On the left edge of a hail tester's welded mild-steel base, a shallow aluminium trough for a cable chain runs above a bundle of fixed cables. We need the supports between frame and trough, and two earthing points of the same kind.

- Below: the flat top of a box tube with a 3 mm wall.
- Above, at three places 300 mm apart: the trough's floor, 4.76 mm thick, held by M5 screws 16 mm long.
- At two more places: cable lugs 2 mm thick in all, held by M5 screws 10 mm long. These must conduct to the frame.
- Cables stacked up to 13.5 mm high pass under the trough. At each support, the neighbouring lines leave a lane 13.5 mm wide.
- Load: the chain's weight and a push by hand. Meltwater may splash it.
- 150 a year, five to a machine.

The support has to be a spacer, a thread and an earth path in one. A short piece of round S235 bar does all three, and welds readily to a frame of the same steel.

Its diameter is 12.7 mm, a stock size that stands in the 13.5 mm lane and still leaves 3.8 mm of steel round an M5 thread. Its height is 15 mm, which clears the 13.5 mm cable stack by 1.5 mm.

The M5 thread runs right through. The trough's screw reaches 16 - 4.76 = 11.2 mm into it and the lug's screw 8 mm, so neither meets the tube. One shape therefore serves all five places.

The bar is sawn, tapped and tumbled, then welded on and coated with the frame. The thread is masked, so that the lug's screw meets bare steel.

CAD program (build123d, mm):

```python
"""Frame boss."""

from collections import namedtuple
from build123d import *

SLAB = 12.7
PITCH = {3: 0.5, 4: 0.7, 5: 0.8, 6: 1, 8: 1.25, 10: 1.5, 12: 1}  # coarse threads, except M12 x 1, which is fine
TROUGH_RISE = 15
UP = (0, 0, 1)
RIGHT = (1, 0, 0)
BACK = (0, 1, 0)
CUT = Mode.SUBTRACT
HoleRow = namedtuple("HoleRow", "spot way d depth seat sink thread pilot_depth")
hole_table = []


def aim(spot, way=UP, x=None):
    """A place whose z points along way."""
    return Location(Plane(spot, x or (BACK if abs(Vector(way).X) > 0.9 else RIGHT), way))


def outline(points, plane=Plane.XY):
    """A polygon; a third number rounds that corner."""
    with BuildSketch(plane) as shape:
        Polygon(*[p[:2] for p in points], align=None)
        for p in points:
            if len(p) == 3:
                fillet(shape.vertices().sort_by_distance((*p[:2], 0))[0], p[2])
    return shape.sketch


def turned(points, mode=Mode.ADD):
    """A half section (radius, z), revolved."""
    revolve(outline(points, Plane.XZ), Axis.Z, mode=mode)


def ring(bore, d, low, high, mode=Mode.ADD):
    turned([(bore / 2, low), (d / 2, low), (d / 2, high), (bore / 2, high)], mode)


def tap_drill(m):
    return round(m - PITCH[m] + 0.01, 1)


def holes(spots, way, d, depth, seat=None, sink=None, thread=False, blind=False):
    """Holes into a face that looks along way, with a counterbore (d, depth) or a 90 degree countersink. Under a blind thread or reamed hole its drill runs on."""
    if seat:
        section = [(seat[0] / 2, 0), (seat[0] / 2, -seat[1]), (d / 2, -seat[1])]
    else:
        section = [(sink / 2, 0), (d / 2, (d - sink) / 2)] if sink else [(d / 2, 0)]
    pilot, pilot_depth = (tap_drill(d), depth + 3 * PITCH[d]) if thread else (round(d - 0.2, 1), depth + 1)
    end = [(pilot / 2, -depth), (pilot / 2, -pilot_depth), (0, -pilot_depth - 0.3 * pilot)] if blind else [(0, -depth)]
    with BuildPart() as drill:
        turned([(0, 0), *section, (d / 2, -depth), *end])
    with Locations(*[aim(s, way) for s in spots]):
        add(drill.part, mode=CUT)
    hole_table.extend(HoleRow(Vector(s), Vector(way), d, depth, seat, sink, thread, pilot_depth * blind) for s in spots)


def tapped(spots, way, m, depth, **more):
    holes(spots, way, m, depth, thread=True, **more)


with BuildPart() as p:
    ring(0, SLAB, 0, TROUGH_RISE)
    tapped([(0, 0, TROUGH_RISE)], UP, 5, TROUGH_RISE)

result = p.part
```
